A stepping motor's rotor has four toothed cores, each 12.5 mm long, with ring magnets of 48 mm outside diameter between them. This part is the layer they are built from. A flat end layer closes each core, which leaves 96 of these a motor, or 1.92 million a year.

The shaft's seat is 16.05 mm in diameter and has one keyway, 3.98 wide, with its floor 6.5 mm from the axis. The stator's bore is 52 mm, its teeth have a 7.2 degree pitch, and the air gap is 0.1 mm. Two cores are north and two south, and south teeth must stand half a pitch from north ones. All four sit on the same keyway. Together they pass on 5.09 N m. Flux in the teeth alternates at up to 1,250 Hz.

Two kinds of core on one keyway would normally mean two dies. Here the bore has a tab for the keyway, set 1.8 degrees, a quarter pitch, from the middle of a tooth gap. Turn a core over and its teeth move by 3.6 degrees, half a pitch. One stamping makes both.

The material is 0.5 mm M400-50A, thin to limit eddy currents at 1,250 Hz. The rim is 51.8 mm, which leaves the 0.1 gap, and carries 50 teeth between gaps 1.85 wide and 1.1 deep.

The bore is 16 mm as punched, within -0.03 and +0.025, so it is always tight on the seat. The tab is 3.94 wide and its tip stays 0.2 off the keyway's floor. If it alone carried the torque, its flank would see about 18 MPa. Five half-sheared pegs at radius 17 lock each sheet to the next.

CAD program (build123d, mm):

```python
"""Rotor sheet."""

import math
from build123d import *

SHEET = 0.5
STATOR_BORE, AIR_GAP = 52, 0.1
PEG_D, PEG_HEIGHT, PEG_GRIP = 2, 0.25, 0.02  # half-sheared pegs interlock the sheets
TEETH, GAP_WIDTH, GAP_DEPTH = 50, 1.85, 1.1
TOOTH_PITCH = 360 / TEETH
STEP = TOOTH_PITCH / 4
ROTOR_D = STATOR_BORE - 2 * AIR_GAP
ROTOR_BORE = 16
ROTOR_PEGS = 5
ROTOR_PEG_RADIUS = 17
TAB_WIDTH, TAB_TIP, TAB_CORNER = 3.94, 6.7, 0.3  # keys each sheet to the shaft, a quarter of a tooth off a gap's middle
ON_BASE = (Align.CENTER, Align.CENTER, Align.MIN)
FROM_AXIS = (Align.MIN, Align.CENTER)


def polar(radius, angle):
    return radius * math.cos(math.radians(angle)), radius * math.sin(math.radians(angle))


ROTOR_GAP_ANGLES = [gap * TOOTH_PITCH + STEP for gap in range(TEETH)]
ROTOR_PEG_PLACES = [polar(ROTOR_PEG_RADIUS, k * 360 / ROTOR_PEGS) for k in range(ROTOR_PEGS)]


def tooth_gaps(radius, angles):
    with BuildSketch() as gaps:
        with Locations(*[Location(polar(radius, angle), angle) for angle in angles]):
            SlotOverall(2 * GAP_DEPTH, GAP_WIDTH)
    return gaps.sketch


def rotor_outline():
    with BuildSketch() as outline:
        Circle(ROTOR_D / 2)
        Circle(ROTOR_BORE / 2, mode=Mode.SUBTRACT)
        with Locations((TAB_TIP, 0)):
            RectangleRounded(TAB_WIDTH, TAB_WIDTH, TAB_CORNER, align=FROM_AXIS)
        add(tooth_gaps(ROTOR_D / 2, ROTOR_GAP_ANGLES), mode=Mode.SUBTRACT)
    return outline.sketch


outline = rotor_outline()
pegs = ROTOR_PEG_PLACES
last = False

with BuildPart() as sheet:
    extrude(outline, amount=SHEET)
    with Locations(*pegs):
        Cylinder(PEG_D / 2, SHEET if last else PEG_HEIGHT, align=ON_BASE, mode=Mode.SUBTRACT)
    if not last:
        with Locations(Plane.XY.offset(SHEET)), Locations(*pegs):
            Cylinder((PEG_D + PEG_GRIP) / 2, PEG_HEIGHT, align=ON_BASE)

result = sheet.part
```
